A robot arm stands on a hollow column, and this part is the column's rear half, between a floor plate and a top plate whose facing surfaces are 812 mm apart. From the column's axis at floor-plate level, with x forward, it meets the front half along two upright edges at x = 0, y = ±170 mm; a cable basket hangs on its rear by four M6 screws at y = ±25, z = 120 and 620 mm, with tabs 76 mm wide, and M16 nuts under the top plate at x and y = ±150 mm must stay within reach of a spanner. The arm and its load weigh about 280 kg and can tilt the column with 4,200 N m in a brake stop; the room is damp, and 80 are needed a year.

The half has to close into a stiff tube, leave the corner nuts free and offer a flat back for the basket. Half an octagon, 340 mm across flats, does all three: the nuts lie 212 mm out on the diagonals, where the wall is at 170 mm.

I cut it from 6 mm S235 and bend it four times by 45 degrees, with 8 mm inside radius. That leaves only two upright seams to weld in the whole column, where eight separate strips would need eight.

The welded octagon has a second moment of about 9.8 x 10^7 mm4. At its corners, 184 mm out, 4,200 N m gives 4.2 x 10^6 x 184 / 9.8 x 10^7 = 7.9 MPa, so stiffness and welding set the thickness, not strength.

The rear flat is about 129 mm wide between its bends and takes the 76 mm tabs. Its four M6 threads are cut straight into the wall, one diameter long, so the closed column needs no nuts inside.

The part in CadQuery (millimetres):

```python
"""Rear column half."""

import math
import cadquery as cq

PEDESTAL_H = 850
PLATE_T = 20
TOP_PLATE_T = PLATE_T - 2  # faced after welding
COLUMN_AF, COLUMN_T, COLUMN_R, COLUMN_H = 340, 6, 8, PEDESTAL_H - PLATE_T - TOP_PLATE_T
BASKET_SCREW_M = 6
BASKET_SCREWS = [(y, z) for y in (-25, 25) for z in (120, 620)]


def half_octagon(across_flats, radius):
    """The -X half of an octagonal column with rounded corners."""
    a = across_flats / 2
    b = a * math.tan(math.radians(22.5))
    return (
        cq.Workplane("XY")
        .polyline([(0, a), (-b, a), (-a, b), (-a, -b), (-b, -a), (0, -a)])
        .close()
        .extrude(COLUMN_H)
        .edges("|Z and (not >X)")
        .fillet(radius)
    )


column = half_octagon(COLUMN_AF, COLUMN_R + COLUMN_T).cut(
    half_octagon(COLUMN_AF - 2 * COLUMN_T, COLUMN_R)
)

# thread at its major diameter
screw_holes = (
    cq.Workplane("YZ", origin=(-COLUMN_AF / 2, 0, 0))
    .pushPoints(BASKET_SCREWS)
    .circle(BASKET_SCREW_M / 2)
    .extrude(2 * COLUMN_T)
)

result = column.cut(screw_holes)
```
